A spring balancer on a robot arm needs a closure for the front of its can that takes the thrust of two nested coil springs, 22 kN at most, and carries the bronze guide of the pull rod. From the can's mouth face, positive outward, the can offers a 258 mm bore 8 mm deep and twelve M10 threads on a 274 mm circle; the springs end at -6 mm, the inner one 159 mm inside and the outer one 250 mm outside, and the guide has a 66 mm body that reaches inward from -40 mm, under a 100 × 8 mm flange with four M6 screws on an 86 mm circle. The rod's eye, up to 90 mm across, comes in as far as -11 mm with the arm upright, and the arm's lug beside it then stands at +32 mm, in front of the plate; the plate works in a dusty welding shop, and 4,000 are made a year.

The springs push the plate off the can, so its screws work in tension: 22 kN / 12 = 1.8 kN each, which is little for M10. Behind the springs the plate is 34 mm thick.

Even with the balancer off the robot, the springs push with 12 kN and have some 260 mm left to stretch, while the screws let go after 18 mm. Whoever undoes them without a press to hold the plate can be killed. So the front face says, above the rod and in letters 8 mm high: SPRINGS LOADED, UNDO SCREWS ONLY IN A PRESS. The letters are stamped 0.5 mm deep, so that they still show under the paint and can't come off as a label can. The danger stays for whoever ignores them.

A hub of 149 mm reaches 74 mm into the inner spring and keeps it central with 5 mm of room all round. The same hub grips the guide's body over 40 mm. In front of the guide the bore opens to 110 mm, so the rod's eye can run into the plate. Without that recess the balancer would have to be longer.

A 6 mm spigot, 0.08 mm under the can's 258 mm bore, centres the plate and so the rod. The screw heads are sunk 11 mm. Their 17.5 mm counterbores would cut 0.25 mm into a 1.5 mm chamfer on the rim and leave sharp edges there; so the chamfer at the front is 0.5 mm, which leaves 0.75 mm of flat face beside them.

Ductile iron, sand cast, gives the stepped shape with little to cut away. All the round faces are then turned, the holes drilled and tapped, the warning stamped, and the plate painted.

The part in build123d (millimetres):

```python
"""Front plate. z runs outward from the axis of the can's trunnions; the can's mouth face is at z = 295."""

import math
from collections import namedtuple
from functools import cache
from itertools import groupby
from build123d import *

STOCK = 4
SLIP = 0.04
BACKLASH = 0.12
PITCH = {3: 0.5, 4: 0.7, 5: 0.8, 6: 1, 8: 1.25, 10: 1.5, 12: 1.75, 16: 2, 20: 2.5}
CLEARANCE = {3: 3.4, 4: 4.5, 5: 5.5, 6: 6.6, 8: 9, 10: 11, 12: 13.5, 16: 17.5, 20: 24}
COUNTERBORE = {5: 9.5, 6: 11, 8: 14, 10: 17.5, 12: 20, 16: 26}
CENTRE = [(0, 0)]


def polar(radius, angle):
    return radius * math.cos(math.radians(angle)), radius * math.sin(math.radians(angle))


def ring(radius, count, start=0):
    return [polar(radius, start + 360 * k / count) for k in range(count)]


def up(x=0, y=0, z=0):
    return Plane((x, y, z), (1, 0, 0), (0, 0, 1))


def on(plane, x=0, y=0, z=0, turn=0):
    return Plane(plane.location * Pos(x, y, z) * Rot(0, 0, turn))


CAN_MOUTH = 295
CAN_FRONT = 323
CAN_SPOTS = ring(137, 12, 15)
GUIDE_SPOTS = ring(43, 4, 45)
GUIDE_SEAT = 255
SPRING_SEAT = 289


def outline(corners):
    """A face through corners (x, y), or (x, y, radius) where they are rounded."""
    stretches = []
    for before, corner, after in zip(corners[-1:] + corners[:-1], corners, corners[1:] + corners[:1]):
        here = Vector(*corner[:2])
        if len(corner) < 3 or not corner[2]:
            stretches.append([here])
            continue
        a, b = (Vector(*before[:2]) - here).normalized(), (Vector(*after[:2]) - here).normalized()
        half = math.radians(a.get_angle(b)) / 2
        leg, bulge = corner[2] / math.tan(half), corner[2] / math.sin(half) - corner[2]
        stretches.append([here + a * leg, here + (a + b).normalized() * bulge, here + b * leg])
    return closed(stretches)


def closed(stretches):
    edges = []
    for this, following in zip(stretches, stretches[1:] + stretches[:1]):
        if len(this) == 3:
            edges.append(Edge.make_three_point_arc(*this))
        if (following[0] - this[-1]).length > 1e-6:
            edges.append(Edge.make_line(this[-1], following[0]))
    sketch = Face(Wire(edges))
    return sketch if sketch.normal_at().Z > 0 else closed([s[::-1] for s in stretches[::-1]])


def oblong(x0, y0, x1, y1, radius=0):
    return outline([(x0, y0, radius), (x1, y0, radius), (x1, y1, radius), (x0, y1, radius)])


def centred(width, height, radius=0):
    return oblong(-width / 2, -height / 2, width / 2, height / 2, radius)


def prism(plane, sketch, height, mode=Mode.ADD):
    extrude(sketch.moved(plane.location), height, dir=plane.z_dir, mode=mode)


def lathe(plane, profile, mode=Mode.ADD, spots=CENTRE):
    """A profile (r, z[, corner radius]) revolved about a plane's normal, at each spot."""
    with BuildPart() as feature:
        revolve(outline(profile).moved(Plane.XZ.location), Axis.Z)
    add([feature.part.moved(plane.location * Pos(x, y)) for x, y in spots], mode=mode)


def sleeve(plane, d, z0, z1, bore=0, mode=Mode.ADD, spots=CENTRE):
    lathe(plane, [(bore / 2, z0), (d / 2, z0), (d / 2, z1), (bore / 2, z1)], mode, spots)


Pad = namedtuple("Pad", "name plane width height radius over", defaults=(10, STOCK + 1))
Round = namedtuple("Round", "name plane d depth cored over lead", defaults=(0, 0, 0))  # a lead-in chamfer marks a fit
Spigot = namedtuple("Spigot", "name plane d height out")  # the face is cleared as far as the diameter "out"
BackFace = namedtuple("BackFace", "name plane r0 r1 depth width")  # behind a flange, cut from the side
Groove = namedtuple("Groove", "name plane bore d depth width")  # in a bore, from that depth on
Drill = namedtuple("Drill", "name plane spots d depth over", defaults=(0,))
Sink = namedtuple("Sink", "name plane spots d over")
Ream = namedtuple("Ream", "name plane spots d depth over", defaults=(0,))
Tap = namedtuple("Tap", "name plane spots d depth over pitch pilot", defaults=(0, None, None))
Slot = namedtuple("Slot", "name plane length width depth")


def pilot_hole(tap):
    """Diameter and depth of the hole that is drilled for a thread."""
    pitch = tap.pitch or PITCH[tap.d]
    return round(tap.d - pitch + 0.01, 1), tap.pilot or tap.depth + 2 * pitch


def machine(cuts):
    for cut in cuts:
        match cut:
            case Pad():
                prism(cut.plane, centred(cut.width, cut.height, cut.radius), cut.over, Mode.SUBTRACT)
            case Slot():
                prism(on(cut.plane, z=-cut.depth), centred(cut.length, cut.width, cut.width / 2), cut.depth + 1, Mode.SUBTRACT)
            case Round():
                r = cut.d / 2
                mouth = [(r, -cut.lead), (r + cut.lead, 0), (0, 0)] if cut.lead else [(r, cut.over), (0, cut.over)]
                lathe(cut.plane, [(0, -cut.depth), (r, -cut.depth), *mouth], Mode.SUBTRACT)
            case Spigot():
                r, top = cut.d / 2, cut.height
                lathe(cut.plane, [(r, 0), (cut.out / 2, 0), (cut.out / 2, top), (r - 0.5, top), (r, top - 0.5)], Mode.SUBTRACT)
            case BackFace():
                sleeve(cut.plane, 2 * cut.r1 + 2, -cut.depth - cut.width, -cut.depth, 2 * cut.r0, Mode.SUBTRACT)
            case Groove():
                sleeve(cut.plane, cut.d, -cut.depth - cut.width, -cut.depth, mode=Mode.SUBTRACT)
            case Drill() | Ream():
                sleeve(cut.plane, cut.d, -cut.depth, cut.over, mode=Mode.SUBTRACT, spots=cut.spots)
            case Sink():
                sleeve(cut.plane, cut.d, 0, cut.over, mode=Mode.SUBTRACT, spots=cut.spots)
            case Tap():
                d, depth = pilot_hole(cut)
                profile = [(0, -depth), (d / 2, -depth), (d / 2, -cut.depth), (cut.d / 2, -cut.depth), (cut.d / 2, cut.over), (0, cut.over)]
                lathe(cut.plane, profile, Mode.SUBTRACT, cut.spots)


def screw_holes(name, plane, spots, m, depth, sunk):
    """Clearance holes under counterbores; the plane is where the heads bear."""
    return [Sink(f"{name} counterbores", plane, spots, COUNTERBORE[m], sunk), Drill(f"{name} holes", plane, spots, CLEARANCE[m], depth, sunk)]


# Strokes of the stamped letters, from key to key of a number pad with 7, 8 and 9 on top
STROKES = {" ": "", "A": "14863 46", "C": "9713", "D": "178621", "E": "9713 46", "G": "971365", "I": "82", "L": "713", "N": "1739",
           "O": "17931", "P": "17964", "R": "17964 53", "S": "974631", "U": "7139", "W": "71539", "Y": "75 952"}


def stamped(plane, words):
    """Capitals 8 high, in strokes 1 wide and 0.5 deep; each stroke stops 0.1 short, so that no two share an end."""
    cuts = []
    for k, letter in enumerate(words):
        middle = 7.5 * (k - (len(words) - 1) / 2)
        for keys in STROKES[letter].split():
            corners = [Vector(middle + 2.2 * ((int(key) - 1) % 3 - 1), 3.5 * ((int(key) - 1) // 3 - 1)) for key in keys]
            for a, b in zip(corners, corners[1:]):
                spot, run = (a + b) * 0.5, b - a
                seat = on(plane, spot.X, spot.Y, turn=math.degrees(math.atan2(run.Y, run.X)))
                cuts.append(Slot("stamped stroke", seat, run.length + 0.8, 1, 0.5))
    return cuts


Turned = namedtuple("Turned", "outside inside grooves teeth keyways threads cuts undercuts spline", defaults=[()] * 8)


def steps(z, *lands, edge=0.5, bore=False):
    """A stepped profile from z on, each land (diameter, z at its end), with its outer corners chamfered."""
    way, profile = -1 if bore else 1, []
    for k, (d, end) in enumerate(lands):
        first = k == 0 or way * (d - lands[k - 1][0]) > 5 * edge
        last = k == len(lands) - 1 or way * (d - lands[k + 1][0]) > 5 * edge
        c = edge if end - z > 3 * edge else 0
        profile += [(d - 2 * way * c, z), (d, z + c)] if first and c else [(d, z)]
        profile += [(d, end - c), (d - 2 * way * c, end)] if last and c else [(d, end)]
        z = end
    return profile


def bores(z, *lands, edge=0.5):
    return steps(z, *lands, edge=edge, bore=True)


def tip(gear):
    return gear.module * (gear.teeth + 2)


def flank(module, teeth):
    """Radius and half tooth angle of a 20 degree involute: at the root, and at three places up to the tip."""
    pitch_r = module * teeth / 2
    base_r, root_r = pitch_r * math.cos(math.radians(20)), pitch_r - 1.25 * module

    def involute(r):
        angle = math.acos(min(base_r / r, 1))
        return math.tan(angle) - angle

    half = (math.pi * module / 2 - BACKLASH) / (2 * pitch_r) + involute(pitch_r)
    return [(r, math.degrees(half - involute(r))) for r in (root_r, max(root_r, base_r), pitch_r, pitch_r + module)]


@cache
def gear_face(gear):
    """A spur gear's outline, with a tooth on +x."""
    root, *side = flank(*gear)
    stretches = []
    for k in range(gear.teeth):
        at = 360 * k / gear.teeth
        stretches += [[Vector(*polar(root[0], at - root[1]))], [Vector(*polar(r, at - a)) for r, a in side],
                      [Vector(*polar(r, at + a)) for r, a in side[::-1]], [Vector(*polar(root[0], at + root[1]))]]
    return closed(stretches)


def spline_bore(spline):
    """Corners of the bore that slides over a spline."""
    side = [(r + SLIP / 2, a + math.degrees(SLIP / r)) for r, a in flank(*spline)]
    tooth = [(r, -a) for r, a in side] + side[::-1]
    return [polar(r, 360 * k / spline.teeth + a) for k in range(spline.teeth) for r, a in tooth]


def keyway_top(key, bore):
    return bore / 2 + key.height - key.seat + 0.3


PLATE_SCREW_SEAT = up(z=CAN_FRONT - 11)
WARNING = [(96, "SPRINGS LOADED"), (82, "UNDO SCREWS"), (68, "ONLY IN A PRESS")]  # each line's height over the rod's axis; x points up on the robot
FRONT_PLATE = Turned(steps(215, (149, SPRING_SEAT), (258 - 2 * SLIP, CAN_MOUTH), (294, CAN_FRONT), edge=1.5)[:-2]
                     + [(294, CAN_FRONT - 0.5), (293, CAN_FRONT)],  # a chamfer of 1.5 would run into the counterbores
                     bores(215, (66, GUIDE_SEAT), (110, CAN_FRONT), edge=1),
                     cuts=[*screw_holes("can screw", PLATE_SCREW_SEAT, CAN_SPOTS, 10, 18, 11), Tap("guide screws", up(z=GUIDE_SEAT), GUIDE_SPOTS, 6, 14),
                           *[cut for x, words in WARNING for cut in stamped(on(up(z=CAN_FRONT), x, turn=-90), words)]])
spec = FRONT_PLATE

ends = [(0, spec.outside[0][1]), (0, spec.outside[-1][1])]
with BuildPart() as piece:
    lathe(up(), [ends[0], *[(d / 2, z) for d, z in spec.outside], ends[1]])
    for d, z0, z1 in spec.grooves:
        sleeve(up(), 400, z0, z1, d, Mode.SUBTRACT)
    for gear, z0, z1 in spec.teeth:
        sleeve(up(), tip(gear) + 2, z0, z1, mode=Mode.SUBTRACT)
        prism(up(z=z0), gear_face(gear), z1 - z0)
        for (low, start), (high, end) in map(sorted, zip(spec.outside, spec.outside[1:])):
            if low < high and start in (z0, z1) and z0 < end < z1:  # the blank's chamfer stays on the teeth
                lathe(up(), [(low / 2, start), (high - low / 2, start), (high - low / 2, 2 * end - start)], Mode.SUBTRACT)
    for hollow, part in groupby(spec.inside, lambda corner: corner[0] > 0):
        if hollow:
            bore = [(d / 2, z) for d, z in part]
            lathe(up(), [(0, bore[0][1]), *bore, (0, bore[-1][1])], Mode.SUBTRACT)
    for d, z0, z1 in spec.undercuts:
        sleeve(up(), d, z0, z1, mode=Mode.SUBTRACT)
    if spec.spline:
        prism(up(z=ends[0][1]), outline(spline_bore(spec.spline)), ends[1][1] - ends[0][1], Mode.SUBTRACT)
    for key, bore, z0, z1 in spec.keyways:
        prism(up(z=z0), oblong(0, -key.width / 2, keyway_top(key, bore), key.width / 2), z1 - z0, Mode.SUBTRACT)
    machine(spec.cuts)

result = piece.part
```
